Turning this nut closes a cable gland's sheath seal by pushing 18 plastic fingers inward. It screws on an M36 x 1.5 stub that stands 16 mm behind a hexagon's face, the datum, with no full thread in the first 1.3 mm; the nut's front end starts at 9 mm and may run up to the datum. The fingers hinge at about 17 mm and are 35.5 mm across at 25.5, 35.4 mm at 29 and 32.8 mm at their tips at 31.3, and they must close far enough for a bead at 29.2 to move in by 4.65 mm. The nut keeps the fingers when it is taken off, lets a 26 mm cable through, and is spun by hand before a 36 mm spanner finishes the job. It works outdoors from -60 to +80 °C; plan for 20,000 a year.

Hand grip and volume together suggest a drawn brass bar that is already hollow and ribbed. The 18 ribs cost nothing to cut. The bar is bored, parted and turned, then six flats are milled.

A counterbore, 2 mm deep and 36.1 across, passes over the stub's run-out, so the nut can go right up to the hexagon. The thread's 34.4 mm core is smaller than the fingers' 35.5 mm. They spring out into a 36 mm relief behind it and stay in the nut.

From there a 40° ramp leads in to a 26.5 mm throat, which clears the cable. The throat's edge is rounded to 1.5 mm because it bears on the fingers' backs on small cables.

The flats are 36 mm across with a 1 mm radius at the foot, and keep over 2 mm of wall above the ramp. That radius and the end chamfer leave 1.3 mm of full-width flat, so the spanner has to be held square.

The part in build123d (millimetres):

```python
"""Back nut.

z = 0 is its open front end, which starts 9 mm behind the hexagon's face; z points to the rear.
"""

from math import radians, tan
from build123d import *

FLATS = 36  # ISO 272 spanner size
PASSAGE_D = 26.5  # passes a 26 mm cable
SEAL_THREAD = 36  # M36 x 1.5
BACK_L = 28
BACK_D = 38.4
END_D = 31
END_CHAMFER_L = 2.7
RIBS, RIB_L, RIB_D, RIB_CHAMFER = 18, 17.5, 39.8, 0.5
FLUTE_W, FLUTE_DEEP, FLUTE_FLANK, FLUTE_PHASE = 2.4, 0.6, 55, 4
FLUTE_TOP = FLUTE_W + 2 * FLUTE_DEEP / tan(radians(FLUTE_FLANK))
FLUTE = [(FLUTE_DEEP, FLUTE_TOP / 2), (0, FLUTE_W / 2), (0, -FLUTE_W / 2), (FLUTE_DEEP, -FLUTE_TOP / 2)]
FLAT_L, FLAT_R, LAND_L, MOUTH_R = 5, 1, 2, 0.6
COUNTERBORE_D, COUNTERBORE_L = SEAL_THREAD + 0.1, 2  # passes over the stub's run-out
RAMP_TO, RAMP_ANGLE = BACK_L - LAND_L, 40
RAMP_FROM = RAMP_TO - (SEAL_THREAD - PASSAGE_D) / 2 / tan(radians(RAMP_ANGLE))
THROAT_R = 1.5  # bears on the fingers' backs on small sheaths


def half_section(*outline):
    """Adds the outline, right of the axis, to the open sketch."""
    return Polygon(*[(d / 2, z) for d, z in outline], align=None)


def corners(sketch, *places):
    """The sketch's vertices at these (diameter, z)."""
    return [sketch.vertices().sort_by_distance((d / 2, z))[0] for d, z in places]


with BuildPart() as nut:
    with BuildSketch(Plane.XZ) as outside:  # grip, plain band and chamfered end
        half_section((0, 0), (RIB_D, 0), (RIB_D, RIB_L), (BACK_D, RIB_L), (BACK_D, BACK_L - END_CHAMFER_L),
                     (END_D, BACK_L), (0, BACK_L))
        chamfer(corners(outside, (RIB_D, 0)), RIB_CHAMFER)
    revolve()
    with BuildSketch():  # flutes between the ribs
        with PolarLocations(RIB_D / 2 - FLUTE_DEEP, RIBS, FLUTE_PHASE):
            Polygon(*FLUTE, align=None)
    extrude(amount=RIB_L, mode=Mode.SUBTRACT)
    with BuildSketch(*[Plane.XZ.rotated((0, 0, 30 + 60 * k)) for k in range(6)]):  # spanner flats, round at the foot
        with Locations((FLATS / 2, BACK_L - FLAT_L)):
            RectangleRounded(FLAT_L, 2 * FLAT_L, FLAT_R, align=Align.MIN)
    extrude(amount=FLATS / 4, both=True, mode=Mode.SUBTRACT)
    with BuildSketch(Plane.XZ) as inside:  # counterbore, thread and its relief, ramp and cable passage
        half_section((0, 0), (COUNTERBORE_D, 0), (COUNTERBORE_D, COUNTERBORE_L), (SEAL_THREAD, COUNTERBORE_L),
                     (SEAL_THREAD, RAMP_FROM), (PASSAGE_D, RAMP_TO), (PASSAGE_D, BACK_L), (0, BACK_L))
        fillet(corners(inside, (PASSAGE_D, RAMP_TO)), THROAT_R)
    revolve(mode=Mode.SUBTRACT)
    fillet(nut.edges().group_by(Axis.Z)[-1].sort_by(SortBy.RADIUS)[0], MOUTH_R)

result = nut.part
```
